- Where: the mouth of a steel tube on the axis of a robot joint, through which the joint's wires run.
- Why: as the joint turns, up to 179 degrees each way, the wires must twist only inside the tube. They have to be held at its mouth.
- Tube: 17 mm bore, end collar 24 mm across.
- Wires: two rows laid flat together, one of three cores (2.6, 2.0 and 2.6 mm) and one of four 1 mm wires. Together they measure 7.4 × 3.7 mm. Where a joint has thinner wires, sleeving builds them up to this size.
- The wires are already threaded when this part is fitted, and it must come off again without cutting them.
- Gear grease may be near. Room temperature is 0 to 45 °C, warmer inside the joint.
- Yearly need: 6,000.

The wires are in place first, so the part has to open. I mould it in NBR, which bears grease, and give it a slit 0.8 mm wide from the hole to the edge.

The hole is a rounded slot of 7.4 × 3.7 mm, the size of the two rows. Its flat shape holds the bundle against turning, which a round hole wouldn't.

The plug is 17.5 mm across for a 17 mm bore, and 6 mm long. Pressing it in takes up π × 0.5 = 1.6 mm of its girth. That is twice the slit's width, so the slit closes and the rubber squeezes the wires. No clip or adhesive is needed.

A flange of 24 mm, 1.5 thick, matches the tube's collar. It stops the plug at its depth. The plug's end is chamfered to start it in the bore.

The model, in CadQuery:

```python
"""Large grommet. Grips the harness in the mouth of the wire tube, so that it twists only inside the tube; it opens at its slit to go round it."""

import cadquery as cq

LEAD = 0.5
GROMMET_FLANGE = 1.5
GROMMET_LENGTH = 6
GROMMET_SLIT = 0.8
tube_bore, tube_collar = 17, 24
core_d, earth_d = 2.6, 2
SIGNAL_D, WIRE_GAP = 1, 0.1  # the harness is a row of three cores and a row of four thin wires
core_pitch = (core_d + earth_d) / 2 + WIRE_GAP
bundle = (2 * core_pitch + core_d, core_d + WIRE_GAP + SIGNAL_D)

flange, plug, top = tube_collar / 2, 0.515 * tube_bore, GROMMET_FLANGE + GROMMET_LENGTH
grommet = (
    cq.Workplane("XZ")
    .polyline([(0, 0), (flange, 0), (flange - 0.05, GROMMET_FLANGE), (plug, GROMMET_FLANGE), (plug - 0.06, top), (0, top)])
    .close()
    .revolve(360, (0, 0), (0, 1))
    .faces(">Z").edges().chamfer(LEAD)
)
harness = (
    cq.Workplane("XY")
    .box(bundle[1], bundle[0], top, centered=(True, True, False))
    .edges("|Z").fillet(0.9)
)
slit = cq.Workplane("XY").box(GROMMET_SLIT, tube_collar, top, centered=(True, False, False))

result = grommet.cut(harness.union(slit))
```
